Two of these, 4,000 a year, hang from the lid of a centrifuge and give the lock something to hold. Heights are from the deck's top, with the lid shut. The lid's 1.5 mm steel plate has its underside 8 mm up, with a slot 6 x 21 mm, centred 1 mm outboard of the part's centreline to clear a bend, and carries M4 studs 14 and 25 mm outboard of the same line. Below it the deck has a 6 x 26 mm slot. Under the deck a hook 4 mm thick swings in from the side, across the slot's narrow direction and midway along its length; its nose then fills the space from 8.5 to 16.7 mm down. A ledge 22 mm down must stop the part, and so the lid. Someone tugging at the locked lid can put 280 N on one side. The exposed end gets wiped with 70% ethanol.

The hook needs an opening to enter and a bar to hold, which a flat blade with a window provides. I cut it from 3 mm 304 sheet by laser and bend the top outward into a foot for the two studs. Stainless needs no coating, which the hook would rub off.

The blade is 20 mm wide and passes the 6 mm deck slot with 1.5 mm on each face. Its window is 11 x 15 mm, leaving 3.5 mm to either side of the hook, so the lid needn't close exactly true. The bar below is 5 mm high, which gives 0.3 mm of play between ledge and nose.

With 280 N at mid-span the bar bends with 630 N mm; over 12.5 mm³ that is 50 MPa, well below yield. The window's corners have 1.5 mm radii, and the tip is rounded to find the slot.

CAD program (build123d, mm):

```python
"""Striker."""

from build123d import *

SKIN = 1.5
HEAVY = 3
CLEAR = {2: 2.4, 3: 3.4, 4: 4.5, 5: 5.5, 6: 6.6}
LINER_Z = 8
STRIKER_W = 20
STRIKER_TIP = -22
STRIKER_BAR = 5
STRIKER_WINDOW = (11, 15)
STRIKER_STUDS = (14, 25)
CUT = Mode.SUBTRACT


def outline(*corners):
    """A face through corners (x, y) or (x, y, radius)."""
    with BuildSketch() as sketch:
        with BuildLine():
            Polyline(*[c[:2] for c in corners], close=True)
        make_face()
        for x, y, r in (c for c in corners if len(c) == 3):
            fillet(sketch.vertices().sort_by_distance((x, y, 0))[0], r)
    face = sketch.face()
    return face if face.normal_at().Z > 0 else -face


def strip(t, *line):
    """The section of a wall t thick about its middle line; bends have an inside radius of t, unless a corner gives its middle radius."""
    points = [Vector(*c[:2]) for c in line]
    normals = [(b - a).normalized().rotate(Axis.Z, 90) for a, b in zip(points, points[1:])]
    faces = {-1: [], 1: []}
    for corner, point, a, b in zip(line, points, [normals[0], *normals], [*normals, normals[-1]]):
        for side, face in faces.items():
            p = point + (a + b) * (side * t / 2 / (1 + a.dot(b)))
            radius = (corner[2] if len(corner) == 3 else 1.5 * t) - side * t / 2 * (1 if a.cross(b).Z > 0 else -1)
            face.append((p.X, p.Y) if a is b else (p.X, p.Y, radius))
    return outline(*faces[-1], *faces[1][::-1])


foot = LINER_Z + SKIN + HEAVY / 2
with BuildPart() as striker:
    with BuildSketch(Plane.XZ):
        add(strip(HEAVY, (0, STRIKER_TIP), (0, foot), (STRIKER_STUDS[1] + 7, foot)))
    extrude(amount=STRIKER_W / 2, both=True)
    fillet(striker.edges().filter_by(Axis.X).group_by(Axis.Z)[0], 1.5)
    with BuildSketch(Plane.YZ), Locations((0, STRIKER_TIP + STRIKER_BAR + STRIKER_WINDOW[1] / 2)):
        RectangleRounded(*STRIKER_WINDOW, 1.5)
    extrude(amount=HEAVY, both=True, mode=CUT)
    with Locations(*[(x, 0, foot) for x in STRIKER_STUDS]):
        Hole(CLEAR[4] / 2)

result = striker.part
```
